Fingers and dirt must be kept out of an open pair of gears beside a vehicle's driven wheel. The gears run in sticky grease.

Origin: the axle, on the face of the steel plate that carries everything. The plate's lower edge is 38.5 mm below the axle, and a corner of its upper edge is at (20, 39.5). The gear's tips are 91.5 mm across, at the origin. The pinion's are 64.5 mm across, at (-72, 21). Both gears lie between 15 and 29 mm from the plate. The wheel, 125 mm in diameter, turns on the same axle from 30 mm outwards. M4 threads in the plate are at (58, 0) and (-115, 21). Four M6 screw tips end in the plate's face, on a 94 mm circle round the pinion, at 45 degrees.

The floor is 62.5 mm below the axle. The guard goes on before the wheel. 240 a year, too few for a mould.

Nylon PA12 stands the grease, and printing it from powder makes a closed, thin-walled cup without tooling.

The wall follows both gears, 2 mm clear of their tips and 2 mm thick. Round the large gear that gives a radius of 49.75 mm, which leaves 12.7 mm to the floor.

The wheel itself closes most of the open side. Inside a circle of 64.5 mm radius the guard stops 29 mm from the plate, 1 mm short of the wheel. Beyond that circle, over the pinion, it goes on to 33 mm and ends in a 2 mm cover. The cover's edge runs 2 mm clear of the tyre.

Two ears, 4 mm thick, take the M4 screws outside the wall, where a key reaches them. One of the motor screws' tips lies under the wall, and a shallow 10 mm relief in the foot clears it.

The plate alone doesn't close the guard's back. The inside reaches 47.75 mm from the axle, past the plate's edge, and without a floor it is open there: below in a gap 9.2 mm high and 58 mm long, which a fingertip enters, and at the upper corner in one of 3.5 mm. So the foot has a 2 mm floor that covers both places, from the wall inwards to 38.5 mm from the axle. That clears the wheel bearing's 76 mm flange by 0.5 mm, and is flush with the plate's lower edge, where the screws' play can open a slit of 0.25 mm.

The floor ends 7.75 mm beside the pinion, so that the guard goes on over the pinion. The large gear is wider than the floor's opening, and goes on after the guard, from the wheel's side.

CAD program (CadQuery, mm):

```python
"""Gear guard, to keep fingers and dirt from the gears, which run in adhesive open-gear grease; the wheel closes its open side, and a floor closes its back where it passes the plate's edge."""

import math
import cadquery as cq

CLEAR = {3: 3.4, 4: 4.5, 5: 5.5, 6: 6.6, 8: 9}  # ISO 273 medium
WHEEL_D = 125
WHEEL_W = 40
TRACK = 380
AXLE = WHEEL_D / 2
MODULE = 1.5
GEAR_TEETH = 59
PINION_TEETH = 41
MOTOR_AT = (-72, 21)  # from the axle; 75 apart
GEARHEAD_PCD = 94
CRADLE_Y = 134
CRADLE_T = 6
WHEEL_AT = (TRACK - WHEEL_W) / 2 - CRADLE_Y - CRADLE_T
GEAR_GUARD_SCREWS, PRINT_WALL, PRINT_EAR = [(58, 0), (-115, 21)], 2, 4
FLOOR_R, FLOOR_END = 38.5, -32  # flush with the plate's lower edge, and clear of the bearing's flange; the x at which it ends beside the pinion


def sin(a):
    return math.sin(math.radians(a))


def cos(a):
    return math.cos(math.radians(a))


def grid(dx, dy):
    return [(sx * dx / 2, sy * dy / 2) for sx in (-1, 1) for sy in (-1, 1)]


GEARHEAD_HOLES = grid(GEARHEAD_PCD * cos(45), GEARHEAD_PCD * cos(45))


def round_the_gears(clear):
    """The outline that keeps clear of both gears' tips."""
    big, small = [MODULE * (teeth + 2) / 2 + clear for teeth in (GEAR_TEETH, PINION_TEETH)]
    toward, spread = math.degrees(math.atan2(*MOTOR_AT[::-1])), math.degrees(math.acos((big - small) / math.hypot(*MOTOR_AT)))

    def on(centre, r, angle):
        return centre[0] + r * cos(toward + angle), centre[1] + r * sin(toward + angle)

    return (
        cq.Workplane("XY")
        .moveTo(*on((0, 0), big, spread))
        .threePointArc(on((0, 0), big, 180), on((0, 0), big, -spread))
        .lineTo(*on(MOTOR_AT, small, -spread))
        .threePointArc(on(MOTOR_AT, small, 0), on(MOTOR_AT, small, spread))
        .close()
    )


ears = (
    cq.Workplane("XY")
    .pushPoints(GEAR_GUARD_SCREWS)
    .rect(20, 14)
    .extrude(PRINT_EAR)
    .edges("|Z")
    .fillet(4)
    .cut(cq.Workplane("XY").pushPoints(GEAR_GUARD_SCREWS).circle(CLEAR[4] / 2).extrude(PRINT_EAR))
)

# the floor, rooted in the wall
floor = (
    round_the_gears(2 + PRINT_WALL / 2)
    .extrude(PRINT_WALL)
    .cut(cq.Workplane("XY").circle(FLOOR_R).extrude(PRINT_WALL))
    .cut(  # the guard goes on over the pinion
        cq.Workplane("XY")
        .center(FLOOR_END - WHEEL_D / 2, 0)
        .rect(WHEEL_D, 2 * WHEEL_D)
        .extrude(PRINT_WALL)
    )
)

# clears the tips of the motor's screws
screw_tips = (
    cq.Workplane("XY", origin=(*MOTOR_AT, -PRINT_WALL))
    .pushPoints(GEARHEAD_HOLES)
    .circle(10 / 2)
    .extrude(2 * PRINT_WALL)
)

wheel = cq.Workplane("XY", origin=(0, 0, WHEEL_AT - 1)).circle(AXLE + 2).extrude(WHEEL_W)

guard = (
    round_the_gears(2 + PRINT_WALL)
    .extrude(WHEEL_AT + 1 + PRINT_WALL)
    .union(ears)
    .cut(round_the_gears(2).extrude(WHEEL_AT + 1))
    .union(floor)
    .cut(screw_tips)
    .cut(wheel)
)

result = guard
```
